The first gear of a small robot's wheel drive sits on the motor shaft. Two per robot, so 100,000 a year.

- Shaft: 2.0 mm, knurled, ends 4 mm above the gearbox floor.
- Mating wheel: 32 teeth, module 0.6, pressure angle 20 degrees, profile shift -0.3, axis 13.2 mm away. Its teeth lie from 0.2 to 3.1 mm above the floor.
- Speed about 5,000 rpm, in both directions.
- Torque at the motor driver's limit: 8.4 mN m.
- Runs in grease in a closed case, in a living room, so it should be quiet.
- Fitted after the motor is screwed in, in one quick step by hand; it must not slip.

The distance of 13.2 mm at module 0.6 leaves 12 teeth beside the wheel's 32. So few teeth would be undercut at the root, so I shift the profile out by 0.3, which matches the wheel's shift and keeps the distance.

The load is light: 8.4 mN m at 3.6 mm is 2.3 N, or about 2.3 / (2.9 × 0.6 × 0.3) = 4.4 MPa at the root. Plastic is enough and runs more quietly than metal. PA6 is tough enough to be pressed on. The bore is 1.94 mm, 3 % under the shaft, and the knurl bites into it. About 2 mm of material remains between bore and tooth root.

The gear is 2.9 mm wide, like its mate, with a small lead-in on the face that meets the shaft. It is injection moulded, with all its teeth in one plate so that they run true.

The model, in CadQuery:

```python
"""Wheel pinion. z = 0 is its face toward the motor, 0.2 mm above the gearbox floor."""

import math
import cadquery as cq

GRIP = 0.06  # interference of a pressed seat
MODULE, PRESSURE, BACKLASH, SHIFT = 0.6, 20, 0.08, 0.3
PINION_TEETH = 12
FACE = 2.9


def polar(r, angle):
    return r * math.cos(math.radians(angle)), r * math.sin(math.radians(angle))


def gear_outline(teeth):
    """Involute spur teeth, the first on +x, shifted out."""
    alpha = math.radians(PRESSURE)
    pitch = MODULE * teeth / 2
    base, tip, root = pitch * math.cos(alpha), pitch + MODULE * (1 + SHIFT), pitch - MODULE * (1.25 - SHIFT)
    middle = (root + 2 * tip) / 3

    def involute(a):
        return math.tan(a) - a

    def half(r):
        thickness = (math.pi / 2 + 2 * SHIFT * math.tan(alpha) - BACKLASH / MODULE) / teeth
        return math.degrees(thickness + involute(alpha) - involute(math.acos(min(base / r, 1))))

    outline = cq.Workplane("XY").moveTo(*polar(root, -half(root)))
    for k in range(teeth):
        a = k * 360 / teeth
        if k:
            outline = outline.lineTo(*polar(root, a - half(root)))
        outline = (
            outline.threePointArc(polar(middle, a - half(middle)), polar(tip, a - half(tip)))
            .lineTo(*polar(tip, a + half(tip)))
            .threePointArc(polar(middle, a + half(middle)), polar(root, a + half(root)))
        )
    return outline.close()


def pinion(shaft):
    return (
        gear_outline(PINION_TEETH)
        .extrude(FACE)
        .faces("<Z")
        .workplane(origin=(0, 0, 0))
        .hole(shaft - GRIP)
        # Lead-in of the bore
        .edges(cq.selectors.NearestToPointSelector((0, 0, 0)))
        .chamfer(0.2)
    )


result = pinion(2)
```
